Lower chassis of a 9.5 kg robotic lawn mower; it carries all other units and keeps the electronics dry. Datum: ground under the rear axle, nose toward −y, mm.
- Drive units: axle z 100; 48 mm spigots, seats at x ±140, five screws on radius 30.5; 32 mm motors reach inward to x ±26.
- Casters: swivels at x ±97, y −318; a 14 mm bush from z 116 up, a 12.4 mm journal below a stop at z 149; 6 mm drop; 100 N upward each.
- Cutter unit, from below: plate 136 × 164, y −203 to −39, underside z 90.
- Battery 96 × 70 × 40 at y 63, taken out downward; hatch 168 × 101.5 at z 58.
- Charging socket in the nose, under z 104; its two leads pass up through grommets in 8 mm holes at x ±14, y −340.
- Main board 150 × 92 at y 66, z 120.
- Lid: closes at z 140.
- Vents: two press-in membrane plugs for 12 mm holes in the floor, x ±95, y 89.
- Side port caps: 30 mm, at y −201, z 112, seats at x ±131, two screws each.
- Tyres: inner faces at x ±146.
- Hose jets, 0 to 50 °C; carried by the tail.
- 20,000 a year.

Everything hangs on this piece and water must stay out, so I make it as one injection moulding. PP-GF30 is stiff and hardly takes up water. The mould parts at the sealing face, z 140; four slides form the drive collars and two blind side ports.

The outer walls are 3.6 mm thick and the recesses 3 mm. Round the hatch and cutter openings the wall is 4.2 mm, so a 1.9 mm seal groove leaves 2.3 mm under it. A 3 mm sponge cord in such a groove is squeezed 37%. Twelve ears spread the lid's pressure along the rim.

Each caster turns and drops in a tower closed by a 2.5 mm roof, so there is no opening to seal. Two gussets brace each tower against the caster's side load. The battery bay is a pocket open only downward, apart from a slot for its lead. A channel about 120 mm wide across the tail serves as the handle.

The motor cradles at x ±60 are not yet right. The loop over the floor fins reuses y1, so the cradles' outline runs to y 78 where it should turn at y −3, and crosses itself. Under the axle this leaves about 13 mm between cradle and floor, a gap that no mould core can draw out of. The outline must use FLOOR_STEP[1] + 1 at that corner, so that each cradle stands on the floor.

The part in CadQuery (millimetres):

```python
"""Tub."""

import math
import cadquery as cq

WALL = 3
INNER_R = WALL / 2
OUTER_R = 1.5 * WALL
ROOT_R = WALL / 4
CASE = (4.2, 16, 8, 3.3, 4.8, 9)
COVER = (3.5, 13, 6.6, 2.8, 4, 7.5)
BOARD = (2.9, 9.5, 5.5, 2.3, 3.4, 6.2)
AXLE_Z = 100
CASTER_X = 97
CASTER_Y = -318
TUB = [(61, -363, 30), (121, -338, 26), (121, -183, 30), (110, -148, 30), (110, -70, 30), (121, -43, 20), (121, 55, 30), (95, 120.5, 30)]
TUB_Z, FLOOR_Z, RIM_Z, RIM_T, RIM_W, SEAL_AT, TUB_DRAFT, TUB_WALL = 58, 88, 140, 4, 9.5, 3.7, 1, 3.6
FLOOR_STEP = (-43, -4)
EARS = [(91, -371, -67, 19), (141, -287, 0, 19), (139, -242, 0, 17), (129, -85, 0, 18), (129, 73, 22, 13), (76, 134, 90, 12)]  # x, y, heading, distance from the wall
EAR_R, EAR_ANGLE, RINGED_EAR = 7, 28, 1
GROOVE = (3, 1.9)
WELL_Z, WELL_FRONT, WELL_REAR = 116, (51, -274), (72, -216)  # the casters' recesses
POCKET, POCKET_Z = (42, -297), 104
FLOOR_RING = (-249, 82)
PORT_Y, PORT_Z, PORT_X, PORT_D, PORT_SCREW = -201, 112, 131, 30, 18.5
VENTS = [(-95, 89), (95, 89)]
VENT_D = 12
FLOOR_FINS = [(115, 17, 51), (96, 43, 77)]
HANDLE = (60.5, 139, 147, 60, 74)  # half width, front, rear, underside, top
TUB_RIBS, CABLE_RIB = ((-214, 58), (-240, 46), (-266, 46)), (86, -165, -50)
GROMMET = (8, 12, 2.5)
BATTERY, BAY, BAY_Z, BATTERY_LEAD = (96, 70, 40), (62, 27, 99, 4), 101, (54, 54)  # 5S2P pack of 18650 cells
LEAD_SLOT = (11, 17)
HATCH = (84, 16, 117.5, 8)
HATCH_SEAL = (70, 21, 105, 14)
HATCH_NOTCH = 112
HATCH_SCREWS = [(x, y) for x in (-77, 77) for y in (23.5, 110)]
BLOCK_SCREWS = [(s * x, y) for s in (-1, 1) for x, y in ((35.5, -341), (30, -309))]
CHARGE_LEADS = [(-14, -340), (14, -340)]
COLLAR_X, COLLAR_D, SPIGOT_D, DRIVE_SCREW_R, DRIVE_SCREW_ANGLES = 140, 56, 48, 30.5, (0, 60, 120, 180, 270)
TOWER_D, TOWER_Z, TOWER_ROOF, GUSSET_Z, MAGNET_CAP = 20, 149, 2.5, 138, (12.4, 14.5, 0.8)  # cap: diameter, height, skin over the magnet
BUSH, BUSH_PLATE, BUSH_SCREW = (14, 10, 2.5), (21, 11, 10), (27.5, 7.5)  # spigot, its length, plate; the plate's half length, half width, offset
FLANGE, FLANGE_Z = [(68, -203, 24), (68, -39, 18)], 90
FLANGE_SCREWS = [(s * x, y) for s in (-1, 1) for x, y in ((55.5, -53), (52, -186))]
CUTTER_OPENING = [(48, -184, 46), (48, -80, 10), (22, -51, 10)]
FLANGE_SEAL_AT = 5.5
MAIN_Y = 66
MAIN_Z = 120
MAIN_HOLES = [(x, y) for x in (-56, 56) for y in (-29, 26)]


def tan(degrees):
    return math.tan(math.radians(degrees))


def polar(radius, degrees):
    return radius * math.cos(math.radians(degrees)), radius * math.sin(math.radians(degrees))


def both(half):
    """A symmetric outline from the corners of its right half."""
    return [*half, *((-x, *rest) for x, *rest in reversed(half))]


def oblong(half_w, y0, y1, r, x=0):
    return [(x + half_w, y0, r), (x + half_w, y1, r), (x - half_w, y1, r), (x - half_w, y0, r)]


def contour(corners, z=0, grow=0, on="XY"):
    """The closed wire through corners (x, y, radius) at height z of a plane, moved outward by grow."""
    points = [cq.Vector(c[0], c[1], 0) for c in corners]
    hand = math.copysign(1, sum(a.x * b.y - b.x * a.y for a, b in zip(points, points[1:] + points[:1])))
    turns = []
    for k, p in enumerate(points):
        a, b = (p - points[k - 1]).normalized(), (points[(k + 1) % len(points)] - p).normalized()
        bend, out = math.atan2(a.cross(b).z, a.dot(b)), cq.Vector((a + b).y, -(a + b).x, 0).normalized() * hand
        p, convex = p + out * (grow / math.cos(bend / 2)), math.copysign(1, bend * hand)
        r = max(corners[k][2] + grow * convex, 0.3) if len(corners[k]) > 2 and corners[k][2] else 0
        leg = r * abs(math.tan(bend / 2))
        turns.append((p - a * leg, p - out * (convex * r * (1 / math.cos(bend / 2) - 1)), p + b * leg))
    path = cq.Workplane(on).workplane(offset=z).moveTo(turns[0][0].x, turns[0][0].y)
    for (start, middle, end), after in zip(turns, turns[1:] + turns[:1]):
        if (end - start).Length > 1e-6:
            path = path.threePointArc((middle.x, middle.y), (end.x, end.y))
        if (after[0] - end).Length > 1e-6:
            path = path.lineTo(after[0].x, after[0].y)
    return path.close()


def ruled(*outlines):
    return cq.Workplane(obj=cq.Solid.makeLoft([outline.val() for outline in outlines], True))


def pad(corners, z0, z1, grow=0, draft=0, on="XY"):
    """Extrudes an outline from z0 to z1; it narrows toward z1 by the draft."""
    if draft:
        return ruled(contour(corners, z0, grow, on), contour(corners, z1, grow - abs(z1 - z0) * tan(draft), on))
    return contour(corners, z0, grow, on).extrude(z1 - z0)


def turn(profile, places):
    """Revolves a profile (r, z, radius) about z, at each place."""
    body = contour(profile, on="XZ").revolve(360, (0, 0), (0, 1)).val()
    return cq.Workplane().newObject([body.moved(p if isinstance(p, cq.Location) else cq.Location(cq.Vector(p))) for p in places])


def pins(places, z0, z1, d, draft=0.0):
    """Round bosses or holes of diameter d at z0, which narrow toward z1 by the draft."""
    return turn([(0, z0), (d / 2, z0), (d / 2 - abs(z1 - z0) * tan(draft), z1), (0, z1)], places)


def pilots(places, z0, z1, screw):
    """Cored holes for thread-forming screws, with a lead-in at z0."""
    way, r = math.copysign(1, z1 - z0), screw[3] / 2
    return turn([(0, z0 - way), (r + 0.5, z0 - way), (r + 0.5, z0), (r, z0 + 0.6 * way), (r - abs(z1 - z0) * tan(0.55), z1), (0, z1)], places)


def rib(points, on, root, thick, draft=0.6):
    """An upright rib through points (u, z), along the x of a level plane; it thins with the distance from z = root."""
    taper = math.copysign(tan(draft), sum(z - root for _, z in points))
    near, far = ([on.toWorldCoords((u, face * (thick / 2 - (z - root) * taper), z)) for u, z in points] for face in (-1, 1))
    walls = [near, far, *([near[k - 1], near[k], far[k], far[k - 1]] for k in range(len(points)))]
    faces = [cq.Face.makeFromWires(cq.Wire.makePolygon(wall, close=True)) for wall in walls]
    return cq.Workplane(obj=cq.Solid.makeSolid(cq.Shell.makeShell(faces)).fix())


def sharp_edges(part, where, inside=True, least=30):
    """The inside corners, or the outside ones, whose middle lies where it is asked and whose faces turn by least degrees or more."""
    first, found = {}, []
    for face in part.Faces():
        for edge in face.Edges():
            middle = edge.positionAt(0.5)
            if edge.Length() <= 0.1 or not where(middle):
                continue
            normal = face.normalAt(middle)
            before = first.setdefault(edge.hashCode(), normal)
            # a small step across the corner stays in the material only at an inside corner
            if math.degrees(before.getAngle(normal)) >= least and part.isInside(middle + (before - normal) * 0.01) == inside:
                found.append(edge)
    return found


def blend(piece, radius, where=lambda middle: True, inside=True, least=30):
    """Rounds those corners of the piece in hand."""
    return piece.newObject(sharp_edges(piece.val(), where, inside, least)).fillet(radius)


def at_level(*heights):
    return lambda middle: any(abs(middle.z - z) < 0.01 for z in heights)


def lengthwise(x):
    return cq.Plane((x, 0, 0), (0, 1, 0), (0, 0, 1))


def groove(corners, z, way, grow=0):
    """The cord's groove in the face at z."""
    outer = pad(corners, z - way, z + way * GROOVE[1], grow + GROOVE[0] / 2)
    return outer.cut(pad(corners, z - way, z + way * GROOVE[1], grow - GROOVE[0] / 2))


def axle(side):
    """The plane of a drive unit: z runs outward along the axle, y up."""
    return cq.Plane((0, 0, AXLE_Z), (0, side, 0), (side, 0, 0))


def port(side):
    return cq.Plane((0, PORT_Y, PORT_Z), (0, side, 0), (side, 0, 0))


def on_plane(plane, points):
    return [plane.location * cq.Location(cq.Vector(p)) for p in points]


def ear_planes():
    """Each screw ear's plane (x points away from the wall) and its distance from the wall."""
    return [(cq.Plane((side * x, y, 0), (side * polar(1, heading)[0], polar(1, heading)[1], 0), (0, 0, 1)), reach) for side in (-1, 1) for x, y, heading, reach in EARS]


def ear_outline(reach):
    apex = EAR_R / math.sin(math.radians(EAR_ANGLE))
    half = (apex + reach - 3) * tan(EAR_ANGLE)
    return [(3 - reach, -half), (apex, 0, EAR_R), (3 - reach, half)]


def fin(x, y0, y1, root, tip):
    """A fin under a floor, which rises from its front end."""
    return rib([(y0, root + 1), ((y0 + y1) / 2, tip), (y1 - 1, tip), (y1, root + 1)], lengthwise(x), root + 1, 2.2, 3)


DRIVE_SCREWS = [polar(DRIVE_SCREW_R, a) for a in DRIVE_SCREW_ANGLES]
PORT_SCREWS = [(-PORT_SCREW, 0), (PORT_SCREW, 0)]
CASTERS = [(-CASTER_X, CASTER_Y), (CASTER_X, CASTER_Y)]
CASTER_SCREWS = [(side * (CASTER_X - BUSH_SCREW[0]), CASTER_Y + way * BUSH_SCREW[1]) for side in (-1, 1) for way in (-1, 1)]
MAIN_SCREWS = [(x, y + MAIN_Y) for x, y in MAIN_HOLES]
HANDLE_WEB = [(119, HANDLE[3]), (HANDLE[2], HANDLE[3]), (HANDLE[2], HANDLE[4]), (HANDLE[1] - 1, HANDLE[4]), (TUB[-1][1] + RIM_W - 0.5, RIM_Z - RIM_T + 1), (119, RIM_Z - RIM_T + 1)]


def tub_body(wall):
    """The tub's outer form, or with wall the room inside it."""
    (y0, y1), seat, outer = FLOOR_STEP, wall * 1.4, wall * TUB_WALL / WALL
    body = pad(both(TUB), TUB_Z + outer, RIM_Z + wall, -outer * (1 - tan(TUB_DRAFT)), -TUB_DRAFT)
    below = pad([(-400, 20), (-400, FLOOR_Z), (y0, FLOOR_Z, 3), (2 * y1 - y0, 2 * TUB_Z - FLOOR_Z), (2 * y1 - y0, 20)], -140, 140, outer, on="YZ")
    for side in (-1, 1):
        below = below.union(pad(oblong(60, -400, WELL_FRONT[1], 11, side * (WELL_FRONT[0] + 60)), FLOOR_Z - 4, WELL_Z + wall, 1.2 + wall * 1.05, 17))
        below = below.union(ruled(*(contour(oblong(50, -310, WELL_REAR[1] - (z - FLOOR_Z) / 2, 0, side * (WELL_REAR[0] + 50 + (z - FLOOR_Z) / 7)), z, wall * 1.05) for z in (FLOOR_Z - 4, WELL_Z + wall))))
    below = (
        below.union(pad(oblong(POCKET[0], -400, POCKET[1], 4), FLOOR_Z - 4, POCKET_Z + wall, wall, 2))
        .union(pad(both(FLANGE), FLOOR_Z - 10, FLANGE_Z + WALL + seat, 0.8 + wall, 2))
        .union(pad(oblong(*HATCH), TUB_Z - 1, TUB_Z + WALL + seat, 0.5 + wall, 2))
        .union(pad(oblong(*BAY), TUB_Z, BAY_Z + wall, wall, 1))
        .union(pad([(HATCH_NOTCH - 4, TUB_Z - 5), (HATCH_NOTCH + 16, TUB_Z + 20), (HATCH_NOTCH + 16, TUB_Z - 5)], 2.5 - HANDLE[0], HANDLE[0] - 2.5, wall, on="YZ"))
    )
    body = body.cut(below)
    if wall:
        body = blend(body, OUTER_R, lambda p: p.z > BAY_Z or p.y < FLANGE[0][1] - 2 * wall)
        return blend(body, INNER_R, lambda p: p.z < RIM_Z, inside=False)
    return blend(body, INNER_R)


def handle_web(x):
    """A web of the handle, blended into a strip of the tub's rear wall."""
    top, wall = HANDLE_WEB[-1][1], TUB[-1][1] + (HANDLE[4] - TUB_Z) * tan(TUB_DRAFT)
    web = rib(HANDLE_WEB, lengthwise(x), top, 3.6).union(pad(oblong(4, wall - 1, wall, 0, x), HANDLE[4], top, 0, -TUB_DRAFT))
    return blend(web, INNER_R, lambda p: wall + 0.3 < p.y < wall + 1)


def gusset(free, wall):
    return [(free, WELL_Z + 1), (math.copysign(8, free), GUSSET_Z), (math.copysign(8, wall), GUSSET_Z), (wall, GUSSET_Z - 6), (wall, WELL_Z + 1)]


seat = FLANGE_Z + WALL
tub = tub_body(0).union(pad(both(TUB), RIM_Z, RIM_Z - RIM_T, RIM_W, 2))
tub = blend(tub, INNER_R, at_level(RIM_Z - RIM_T))

# ears and their gussets
ears = cq.Workplane()
for k, (plane, reach) in enumerate(ear_planes()):
    ears = ears.union(pad(ear_outline(reach), RIM_Z, RIM_Z - RIM_T, 0, 2, on=plane))
    for y, tip in ((-9, 2.5), (9, 2.5), *([] if k % len(EARS) else [(-3, 6.5), (3, 6.5)])):
        upright = cq.Plane(plane.toWorldCoords((0, y)), plane.xDir, (0, 0, 1))
        ears = ears.union(rib([(-reach - WALL, RIM_Z - 2), (-tip, RIM_Z - 2), (-reach - 2, RIM_Z - 19), (-reach - WALL, RIM_Z - 19)], upright, RIM_Z - 2, 2.2, 1.2))
    if k % len(EARS) == RINGED_EAR:
        ears = ears.union(turn([(r, RIM_Z - RIM_T + z) for r, z in ((4.4, 1), (4.6, -2), (6, -2), (6.2, 1))], [plane.origin]))
tub = tub.union(ears)

# collars of the drive units and side ports
collars = cq.Workplane()
for side in (-1, 1):
    collars = (
        collars.union(pins([axle(side).location], COLLAR_X, 119, COLLAR_D, -1))
        .union(pins(on_plane(axle(side), DRIVE_SCREWS), COLLAR_X, 119, COVER[5] + 0.5, -1))
        .union(pins([port(side).location], PORT_X, 119, PORT_D, -1))
        .cut(pins([port(side).location], PORT_X + 1, 122.5, PORT_D - 5, 1))
        .union(pins(on_plane(port(side), PORT_SCREWS), PORT_X, 119, BOARD[5] + 1.5, -1))
    )
tub = tub.union(collars)
tub = blend(tub, INNER_R, lambda p: abs(abs(p.x) - TUB[5][0]) < 2 and math.hypot(p.y, p.z - AXLE_Z) < DRIVE_SCREW_R + COVER[5] - 2)

# handle, ring, fins and the frames round the caster bushes
handle = pad(oblong(HANDLE[0] - 1, *HANDLE[1:3], 0), HANDLE[4], HANDLE[3], -0.2, 1)
for side in (-1, 1):
    handle = handle.union(handle_web(side * (HANDLE[0] - 1.25)))
    for x, y0, y1 in FLOOR_FINS:
        handle = handle.union(fin(side * x, y0, y1, TUB_Z, TUB_Z - 7))
    plate = oblong(BUSH_PLATE[0], CASTER_Y - BUSH_PLATE[1], CASTER_Y + BUSH_PLATE[1], 2, side * (CASTER_X - BUSH_PLATE[2]))
    handle = handle.union(pad(plate, WELL_Z + 1, WELL_Z - BUSH[2], 2.1)).cut(pad(plate, WELL_Z + 1, WELL_Z - BUSH[2], 0.3))
handle = handle.cut(pad(oblong(HANDLE[0] - 3, *HANDLE[1:3], 0), HANDLE[4], HANDLE[3] + WALL, -2.4, 1))
handle = handle.union(turn([(FLOOR_RING[1] / 2 + r, FLOOR_Z + z) for r, z in ((-1.3, 1), (-0.8, -3), (0.8, -3), (1.3, 1))], [(0, FLOOR_RING[0])]))
tub = tub.union(handle).cut(tub_body(WALL))

# bosses and ribs inside
inner = cq.Workplane().union(
    turn([(0, WELL_Z + 1), (TOWER_D / 2 + 3, WELL_Z + 1), (TOWER_D / 2 + 3, WELL_Z + WALL), (TOWER_D / 2, WELL_Z + WALL, 1.5), (TOWER_D / 2 - 1, TOWER_Z + TOWER_ROOF, 2), (0, TOWER_Z + TOWER_ROOF)], CASTERS)
)
for side in (-1, 1):
    inner = inner.union(rib(gusset(-34, 23), cq.Plane((side * CASTER_X, CASTER_Y, 0), (side, 0, 0), (0, 0, 1)), WELL_Z + 1, 2.4))
    inner = inner.union(rib(gusset(34, -29), cq.Plane((side * CASTER_X, CASTER_Y, 0), (0, 1, 0), (0, 0, 1)), WELL_Z + 1, 2.4))
inner = (
    inner.union(pins(CASTER_SCREWS, WELL_Z + 10.5, WELL_Z + 1, BOARD[5], -1))
    .union(pins(HATCH_SCREWS, TUB_Z + 17, TUB_Z + WALL + 1, COVER[5], -1))
    .union(pins(FLANGE_SCREWS, seat + 17, seat + 1, CASE[5], -1))
    .union(pins(BLOCK_SCREWS, POCKET_Z + 14, POCKET_Z + 1, COVER[5], -1))
    .union(pins(MAIN_SCREWS, MAIN_Z, BAY_Z + 1, BOARD[5], -1))
)
for y, half in TUB_RIBS:
    inner = inner.union(pad(oblong(half, y - 0.9, y + 0.9, 0), FLOOR_Z + 11, FLOOR_Z + 1, 0, -1))
for side in (-1, 1):
    inner = inner.union(pad(oblong(0.8, *CABLE_RIB[1:], 0, side * CABLE_RIB[0]), FLOOR_Z + 14, FLOOR_Z + 1, 0, -1))
    for y in (BAY[1] + 16, BAY[2] - 16):
        inner = inner.union(pad(oblong(6.7, y - 0.8, y + 0.8, 0, side * (BATTERY[0] / 2 + 7.5)), TUB_Z + 5, BAY_Z + 1, 0, -0.7))
tub = tub.union(inner)

# openings and holes
mouth, bore, step = BUSH[0] / 2, MAGNET_CAP[0] / 2 + 0.1, WELL_Z + BUSH[1] + 1
openings = (
    pad(both(CUTTER_OPENING), seat + 6, seat - 1, 0.2, 2)
    .union(pins([plane.origin for plane, _ in ear_planes()], RIM_Z + 1, RIM_Z - RIM_T - 1, CASE[4]))
    .union(turn([(0, WELL_Z - 1), (mouth + 0.4, WELL_Z - 1), (mouth + 0.4, WELL_Z), (mouth + 0.05, WELL_Z + 0.6), (mouth - 0.05, step), (bore + 0.2, step + 0.5), (bore, TOWER_Z, ROOT_R), (0, TOWER_Z)], CASTERS))
    .union(pins(VENTS, TUB_Z - 1, TUB_Z + WALL + 1, VENT_D))
    .union(pins(CHARGE_LEADS, POCKET_Z - 1, POCKET_Z + WALL + 1, GROMMET[0]))
    .union(pad(oblong(LEAD_SLOT[0] / 2, BATTERY_LEAD[1] - LEAD_SLOT[1] / 2, BATTERY_LEAD[1] + LEAD_SLOT[1] / 2, 3, BATTERY_LEAD[0]), BAY_Z + WALL + 1, BAY_Z - 1, 0, 1))
)
for side in (-1, 1):
    r = SPIGOT_D / 2 + 0.15
    openings = openings.union(turn([(0, 115), (r - 0.1, 115), (r + 0.1, COLLAR_X - 2.8), (r + 1.4, COLLAR_X - 2.8), (r + 1.45, COLLAR_X + 1), (0, COLLAR_X + 1)], [axle(side).location]))

tub = (
    tub.cut(openings)
    .cut(pilots([p for side in (-1, 1) for p in on_plane(axle(side), DRIVE_SCREWS)], COLLAR_X, 120.5, COVER))
    .cut(pilots([p for side in (-1, 1) for p in on_plane(port(side), PORT_SCREWS)], PORT_X, PORT_X - 9, BOARD))
    .cut(pilots([*((x, y, TUB_Z + WALL) for x, y in HATCH_SCREWS), *((x, y, POCKET_Z) for x, y in BLOCK_SCREWS)], 0, 12, COVER))
    .cut(pilots(FLANGE_SCREWS, seat, seat + 15, CASE))
    .cut(pilots(CASTER_SCREWS, WELL_Z, WELL_Z + 8.2, BOARD))
    .cut(pilots(MAIN_SCREWS, MAIN_Z, BAY_Z + WALL, BOARD))
    .cut(groove(both(TUB), RIM_Z, -1, SEAL_AT))
    .cut(groove(both(CUTTER_OPENING), seat, 1, FLANGE_SEAL_AT))
    .cut(groove(oblong(*HATCH_SEAL), TUB_Z + WALL, 1))
)

result = tub
```
